A tracked robot's aluminium road wheels roll on the inside of a rubber track. They need a tread that is quiet, grips the rubber and takes up grit. Distances are from the track's middle plane.

- Rim: 102 mm across, from 18 to 43 mm. It has two grooves, 4 mm wide and 1 mm deep, centred at 24 and 37 mm.
- Rolling diameter: 110 mm.
- The track's guide lugs are 32 mm wide at their base and pass beside the inner edge. They rub on it in turns.
- Load: about 130 N in running, and 2.2 kN in a hard landing. Steering pushes the tread sideways.
- Wet ground, mud, sunlight, 200 rpm.
- It must never creep off the rim.
- 1,200 a year. Tooling must stay small.

Rim and rolling diameter leave 4 mm for the tread. A ring stretched over the rim could walk sideways when the robot steers, so I mould TPU straight onto the wheel, which stands in the mould as an insert. The material fills both grooves and forms two ribs, 4 mm wide and 1 mm high, that lock it sideways even if the bond fails.

TPU resists tearing and wear better than a soft rubber, and here it meets lugs and grit. The small two-part mould is affordable at 1,200 a year.

The tread covers the full 25 mm of rim to spread a landing's load. Its inner face ends flush with the wheel at 18 mm, 2 mm clear of a centred lug. Both outer edges have a 1.5 mm chamfer, so a lug that rubs meets a slope and not a sharp lip.

The model, in FreeCAD:

```python
"""Tyre."""

import FreeCAD as App
import Part
from FreeCAD import Vector


def pair(spacing, middle=0):
    return (middle + spacing / 2, middle - spacing / 2)


wheel_d = 110
twin_w, twin_gap = 86, 36
tyre_t = 4
rim_d = wheel_d - 2 * tyre_t
rim_grooves, rim_groove_d = [(z - 2, z + 2) for z in pair(13, (twin_w + twin_gap) / 4)], rim_d - 2  # they key the tyre on
chamfer = 1.5


def turned(profile):
    """A solid turned about Z from a profile of (diameter, z)."""
    points = [Vector(d / 2, 0, z) for d, z in profile]
    face = Part.Face(Part.makePolygon(points + points[:1]))
    return face.revolve(Vector(0, 0, 0), Vector(0, 0, 1), 360)


# up the bore with its keys, then down the tread
profile = [(rim_d, twin_gap / 2)]
for low, high in sorted(rim_grooves):
    profile += [(rim_d, low), (rim_groove_d, low), (rim_groove_d, high), (rim_d, high)]
profile += [
    (rim_d, twin_w / 2),
    (wheel_d - 2 * chamfer, twin_w / 2),
    (wheel_d, twin_w / 2 - chamfer),
    (wheel_d, twin_gap / 2 + chamfer),
    (wheel_d - 2 * chamfer, twin_gap / 2),
]

result = turned(profile)
Part.show(result)
```
